Three loose blades swing under a disc that turns at 2,800 rpm in a robotic mower; design that disc. Its hub has a flat face at z = 0, a 14 mm pilot reaching down 3 mm, and three M4 threads on a 28 mm circle; a screw in the shaft's end hangs down to z = -7.7. The blade pivots are M4 shoulder screws on a 68 mm radius, whose shoulders seat at z = -13.1. Each blade reaches 23.3 mm from its pivot, must be able to fold right inward, and pulls with 16 N. A guard wall stands at 97 mm radius. Stones are hit now and then, and blades are changed several times a season. One per mower, 30,000 a year.

The hub's screws hang down to z = -7.7 and should stay out of the grass. I dish the disc: a flat crown on the hub, then a cone down to a rim 13.1 mm below the hub's face. The screw heads sit inside the dish.

A blade folded inward reaches a radius of 44.7 mm. The underside is flat there or rises away, so the blade swings free and can give way to a stone. The disc ends at 78 mm radius with a short upturned edge that stiffens it.

PA6-GF30 is tough and light, and 3 mm of wall is ample for 16 N at each pivot. Plastic threads would not last through many blade changes, so each pivot has an 11 mm boss with a hole for a brass M4 insert, and a rib toward the centre. Moulding gives the same balance every time.

CAD program (CadQuery, mm):

```python
"""Blade disc. Here z = 0 lies 14 mm below the hub's face, which is at z = 14."""

import math
import cadquery as cq

DRAFT = 1.0
CLEAR_4 = 4.4
PIVOT_R = 68
DISC_R, DISC_WALL, DISC_RIM_Z, DISC_HUB_Z = 78, 3, 0.9, 11
HUB_PILOT = 14
HUB_PCD = 28
DISC_CROWN = 27


def lean(height, angle=DRAFT):
    return abs(height) * math.tan(math.radians(angle))


def section(*points):
    """A half section (r, z) or (r, z, corner radius), to revolve about z."""
    corners = [p[:2] for p in points]
    sketch = cq.Sketch().polygon([*corners, corners[0]])
    for r, z, radius in (p for p in points if len(p) == 3):
        sketch = sketch.reset().vertices(cq.selectors.NearestToPointSelector((r, z, 0))).fillet(radius)
    return sketch.reset()


def peg(d, z0, z1, angle=DRAFT):
    """A round boss or core pin that narrows by the draft from z0 to z1."""
    return cq.Solid.makeCone(d / 2, d / 2 - lean(z1 - z0, angle), abs(z1 - z0), cq.Vector(0, 0, z0), cq.Vector(0, 0, z1 - z0))


def rib(x0, x1, thick, z0, z1, angle=0.6):
    return (
        cq.Workplane("XY", origin=(0, 0, z0))
        .center((x0 + x1) / 2, 0)
        .rect(x1 - x0, thick)
        .extrude(z1 - z0, taper=angle)
    )


rim, hub = DISC_RIM_Z + DISC_WALL, DISC_HUB_Z + DISC_WALL
profile = section(
    (HUB_PILOT / 2 + 0.1, DISC_HUB_Z),
    (DISC_CROWN, DISC_HUB_Z, 6),
    (44, DISC_RIM_Z, 12),
    (DISC_R, DISC_RIM_Z),
    (DISC_R - 0.2, rim + 2),
    (DISC_R - 2.6, rim + 2),
    (DISC_R - 3, rim),
    (44.7, rim, 9),
    (DISC_CROWN + 0.7, hub, 9),
    (HUB_PILOT / 2 + 0.1, hub),
)
disc = cq.Workplane("XZ").placeSketch(profile).revolve(360, (0, 0, 0), (0, 1, 0))

# blade pivots: a boss with its rib, and the stepped bore from below
boss = cq.Workplane(obj=peg(11, rim - 1, DISC_RIM_Z + 10.5)).union(rib(-18, 0, 2, rim - 1, rim + 4)).val()
bore = cq.Workplane("XY", origin=(0, 0, DISC_RIM_Z)).circle(5 / 2).extrude(6).val()
pilot = peg(4.4, DISC_RIM_Z, DISC_RIM_Z + 8.5)
pivots = cq.Workplane("XY").polarArray(PIVOT_R, 0, 360, 3)
disc = (
    disc.union(pivots.eachpoint(lambda loc: boss.moved(loc)))
    .cut(pivots.eachpoint(lambda loc: bore.moved(loc)))
    .cut(pivots.eachpoint(lambda loc: pilot.moved(loc)))
)

# hub screws
screw = peg(CLEAR_4, hub, DISC_HUB_Z)
disc = disc.cut(cq.Workplane("XY").polarArray(HUB_PCD / 2, 60, 360, 3).eachpoint(lambda loc: screw.moved(loc)))

result = disc
```
